A small RF coil of 2.4 microhenries, wound in 0.5 mm enamelled wire and carrying 0.13 A at 13.56 MHz, needs a support inside a metal sensor housing. The support stands square on an end wall 1.5 mm thick, over a 3.4 mm hole, with a 0.5 mm earth lug under its foot; the foot is the datum. A metal post, 5.5 mm across flats, passes 8.5 mm to one side of its axis, centred 6.5 mm above the foot. The housing's lid is 7.5 mm from the axis on another side, and 40 mm of length is free. The coil must stay clear of post and wall, and its tails are soldered close by. The air is dry and still, and 100 a year are needed.

The support must not conduct or soften near a soldering iron, so it is phenolic laminate, sawn and turned from rod. At 8 mm diameter it passes the post with over 1 mm to spare, and with the wire on it still clears the lid by about 3 mm.

On that diameter, 27 turns over 18 mm give 2.4 microhenries. The rod is 34 mm long, so the coil can start 14 mm above the foot, beyond the post and away from the wall, and still end 2 mm below the tip.

The foot is tapped M3 for 8 mm, with the drill running to 10.5 mm, so one screw from outside the housing holds both support and lug. The hole ends below the first turn, which keeps the screw out of the coil. A 0.5 mm chamfer breaks the foot's edge.

CAD program (CadQuery, mm):

```python
"""Choke former, drawn upside down: its foot is at z = 0 and its tip at z = -34."""

import cadquery as cq

CHAMFER = 0.5
FORMER_D = 8
FORMER_L = 34
FORMER_TAP, FORMER_DRILL = 8, 10.5  # M3

tapped_hole = (
    cq.Workplane("XZ")
    .polyline(
        [
            (0, 0),
            (1.5, 0),
            (1.5, -FORMER_TAP),
            (1.25, -FORMER_TAP),
            (1.25, -FORMER_DRILL),
            (0, -FORMER_DRILL - 0.75),
        ]
    )
    .close()
    .revolve(360, (0, 0, 0), (0, 1, 0))
)

result = (
    cq.Workplane("XY")
    .circle(FORMER_D / 2)
    .extrude(-FORMER_L)
    .faces(">Z")
    .edges()
    .chamfer(CHAMFER)
    .cut(tapped_hole)
)
```
